Staff change a robot's battery from behind, and this part covers the opening. The pack is 200 mm wide and stands between z = 158 and 298 mm above the floor. The skins below and above end at z = 154.8 and 341.2. Their outside is a barrel of 450 mm radius about an upright axis 105 mm ahead of the wheel axle, with corner flats facing 50° off straight back, 344 mm from the robot's centre, and the door must continue it. Both also bow in height: the barrel at a radius of 720 mm, widest at z = 170, and the flats at 800 mm, widest at z = 180. The side skins end 234 mm behind the axle at z = 156, and 210 mm at z = 340. A magnetic holder, 72 mm wide and reaching from z = 165 up to z = 213, will be bonded inside at the centre. Its two magnets, at z = 200, cling to a steel bar whose rear face is 242 mm behind the axle. The bar holds the pack in, and is unscrewed to change it. The door must open without tools, indoors; 200 a year.

To look like one surface with its neighbours, the door repeats their barrel and corner flats, from z = 156 to 340. That leaves 1.2 mm at the seams above and below, and opens onto the whole pack, with room to grip it once the steel bar is off.

I form it from 3 mm ABS, then trim and paint it. One forming tool is affordable at 200 a year, and the shape has no undercut. It is 494 mm wide, and the corners turn forward by about 100 mm, so the long free ends are stiffer than a flat panel's.

A single 25 mm hole at the centre, z = 232, takes a finger. It lies above the holder, so a pull first tips the top edge outward about the holder's foot, which starts the magnets off. The door's bottom edge lies 103 mm behind the holder's face, so after 0.7° it has used up its 1.2 mm gap and meets the skin below. The magnets are then 0.4 mm off the steel and hold less, and the rest is a straight pull. There is no hinge or catch to break or to clean.

The part in FreeCAD (millimetres):

```python
"""Battery door.

It is drawn at the robot's front, with its outside toward -y, and is fitted at the rear, turned half round about the upright axis midway between the wheels. z = 0 is the floor.
"""

from math import sqrt

import FreeCAD as App
import Part
from FreeCAD import Vector

SKIN_T = 3
BOW_R, BOW_AXIS = 450, 105  # the front is a barrel about an upright axis behind the wheels
BOW_CROWN, BOW_WIDEST = 720, 170
FACET_ANGLE, FACET_R, FACET_CROWN, FACET_WIDEST = 50, 344, 800, 180
SKIN_HALF = 247
HATCH_Z = 340
DOOR_HIGH = HATCH_Z
DOOR_LOW, FINGER_Z, FINGER_D = 156, 232, 25
UP = Vector(0, 0, 1)
BACK = Vector(0, 1, 0)


def crowned(reach, crown, widest, z, inset=0):
    """How far a crowned face stands out at the height z."""
    return reach - crown + sqrt((crown - inset) ** 2 - (z - widest) ** 2)


def crown_section(reach, crown, widest, inset, low, high):
    """The upright section behind a crowned face."""
    bottom, middle, top = [
        Vector(crowned(reach, crown, widest, z, inset), 0, z) for z in (low, (low + high) / 2, high)
    ]
    arc = Part.Arc(bottom, middle, top).toShape()
    back = Part.makePolygon([top, Vector(0, 0, high), Vector(0, 0, low), bottom])
    return Part.Face(Part.Wire([arc] + back.Edges))


def bow(inset=0):
    """The solid behind the front skins: a barrel between two corner facets. The rear is the same, turned about."""
    low, high = DOOR_LOW - 10, DOOR_HIGH + 10
    section = crown_section(BOW_R, BOW_CROWN, BOW_WIDEST, inset, low, high)
    body = section.translated(Vector(0, BOW_AXIS, 0)).revolve(Vector(0, BOW_AXIS, 0), UP, 360)
    for side in (-1, 1):
        section = crown_section(FACET_R + 150, FACET_CROWN, FACET_WIDEST, inset, low, high)
        facet = section.translated(Vector(-150, -BOW_R, 0)).extrude(BACK * (2 * BOW_R))
        body = body.common(facet.rotated(Vector(0, 0, 0), UP, side * FACET_ANGLE - 90))
    return body


block = Part.makeBox(
    2 * SKIN_HALF, BOW_R - 160, DOOR_HIGH - DOOR_LOW, Vector(-SKIN_HALF, -BOW_R, DOOR_LOW)
)
door = bow().common(block).cut(bow(SKIN_T))

# a finger pulls it off its magnets
finger = Part.makeCylinder(FINGER_D / 2, 15, Vector(0, BOW_AXIS - BOW_R, FINGER_Z), BACK)
door = door.cut(finger)

result = door
Part.show(result)
```
